- One leg of a survey drone's landing gear, between a fitting under the belly and a fitting on the skid.
- Each fitting has a plug 22.7 mm across and 32 mm long that enters the leg. The plugs' shoulders face each other 315 mm apart on one straight axis.
- Each plug has M3 cross threads 8 mm from its shoulder, on both sides, running fore and aft.
- Worst case, a landing on the skid's heel: 41 N·m of bending at the upper end, 15 N·m of twist and 143 N of compression.
- Every gram counts against flight time.
- Rain, mud and knocks from stones.
- Quantity: 300 a year.

Bending governs, and it can come from any side, so a round tube suits. I take stock 6061-T6, 25 mm outside with a 1 mm wall, sawn to 315 mm. Its 23 mm bore leaves 0.15 mm of glue a side round the plugs.

The section modulus is 435 mm³, so 41 N·m gives 94 MPa. The 3.4 mm cross holes, 8 mm from each end, lie where fore-and-aft bending is highest. Even if the plug gave no help there, the stress would be about 115 MPa, against 276 yield.

The holes clear M3 screws, which hold the joint if the glue fails. Both ends are alike, so the leg can't be fitted upside down. It weighs about 64 g and needs only a saw and a drilling jig.

The model, in build123d:

```python
"""Strut."""

from build123d import *

CLEAR = {2.5: 2.9, 3: 3.4, 4: 4.5, 5: 5.5, 6: 6.5, 12: 12.5, 16: 16.5}
STRUT_D, STRUT_WALL, STRUT_L, STRUT_PIN = 25, 1, 315, 8

with BuildPart() as part:
    with BuildSketch():
        Circle(STRUT_D / 2)
        Circle(STRUT_D / 2 - STRUT_WALL, mode=Mode.SUBTRACT)
    extrude(amount=STRUT_L)
    with Locations(Plane.YZ), Locations((0, STRUT_PIN), (0, STRUT_L - STRUT_PIN)):
        Cylinder(CLEAR[3] / 2, 2 * STRUT_D, mode=Mode.SUBTRACT)

result = part.part
```
